The lower skirt and the cover above it, both 1 mm steel, need holding at four places round the front of a robot's base. Use one design for all four; 1,200 a year.

Datum is the corner between the floor's top and the covers' inner face. The seam between the two sheets is 80 mm up. At the two front places each sheet takes an M4 screw from outside, 13 and 87 mm up. At the two side places, clips on the sheets slide in from the front. Their tongues run 2.3 mm inside the covers' face, straight for 16 mm, and must pass behind your part. The floor has an M4 thread 16 mm in from the covers, reached from above.

Seams are set at assembly by moving your part about half a millimetre. There is 30 mm of room inward. Each place carries 10 N of cover weight, and 10 N outward while sheets are fitted.

An angle of bent sheet meets both uses: an upright leaf against the covers, and a foot on the floor. The clips decide the thickness. Their tongues leave 2.3 mm, so 2 mm sheet slides in with 0.3 mm of play. The 16 mm width matches the straight part of the tongue.

The leaf is 94 mm high, 7 mm past the upper screw. Its two 5.4 mm holes take M4 clinch nuts, since no hand gets behind once the covers are on. At the sides they stay empty, which costs less than a second design.

The foot is 24 mm long, with a 5.3 mm hole for the M4 screw: 0.65 mm of movement each way for the seams. Pulled outward, the leaf sees 10 N x 74 mm / 7.1 mm³ = 104 MPa at its lower hole, which DC01 takes. Laser and brake make it without tooling.

The model, in build123d:

```python
"""Cover stay. Stays on the floor. Front cover and skirt are screwed to the two in front, and clip onto the two at the sides."""

from build123d import *

HIGH = (Align.CENTER, Align.CENTER, Align.MAX)
FRONT = (-1, 0, 0)
CLINCH = {4: (5.4, 7.9, 2), 5: (6.4, 8.7, 2), 6: (8.7, 11, 4)}  # clinch nuts: shank, body, height
BRACKET_W, BRACKET_FOOT, BRACKET_HOLE, BRACKET_H, STAY_H = 16, 24, 16, 20, 94
STAY_SCREW_H = (13, 87)
STAY_ROOM = 5.3
SHEET_T = 2
BEND_R = 2


def seat(at, way):
    """A place whose z points out of the work: where a screw's head or a plug bears."""
    return Location(Plane(at, z_dir=way))


def disc(d, z0, z1, at=((0, 0),), mode=Mode.ADD):
    with Locations(*[(x, y, (z0 + z1) / 2) for x, y in at]):
        Cylinder(d / 2, abs(z1 - z0), mode=mode)


def bore(d, z0, z1, at=((0, 0),)):
    disc(d, z0, z1, at, Mode.SUBTRACT)


def drill(d, places, depth=10):
    with Locations(*places):
        Cylinder(d / 2, depth, align=HIGH, mode=Mode.SUBTRACT)


def folded(plane, points, t=SHEET_T, r=BEND_R):
    """The section of a bent sheet: one face runs through the points, and the metal lies to its left."""
    turns = [(b[0] - a[0]) * (c[1] - b[1]) - (b[1] - a[1]) * (c[0] - b[0]) for a, b, c in zip(points, points[1:], points[2:])]
    with BuildSketch(plane) as section:
        with BuildLine():
            FilletPolyline(*points, radius=[r + t if turn > 0 else r for turn in turns])
            offset(amount=t, side=Side.LEFT)
        make_face()
    return section.sketch


def make_skirt_bracket(height=BRACKET_H):
    with BuildPart() as bracket:
        extrude(folded(Plane.XZ, [(0, height), (0, 0), (BRACKET_FOOT, 0)]), BRACKET_W / 2, both=True)
        bore(STAY_ROOM, 0, SHEET_T, [(BRACKET_HOLE, 0)])
    return bracket.part


with BuildPart() as stay:
    add(make_skirt_bracket(STAY_H))
    drill(CLINCH[4][0], [seat((0, 0, h), FRONT) for h in STAY_SCREW_H])

result = stay.part
```
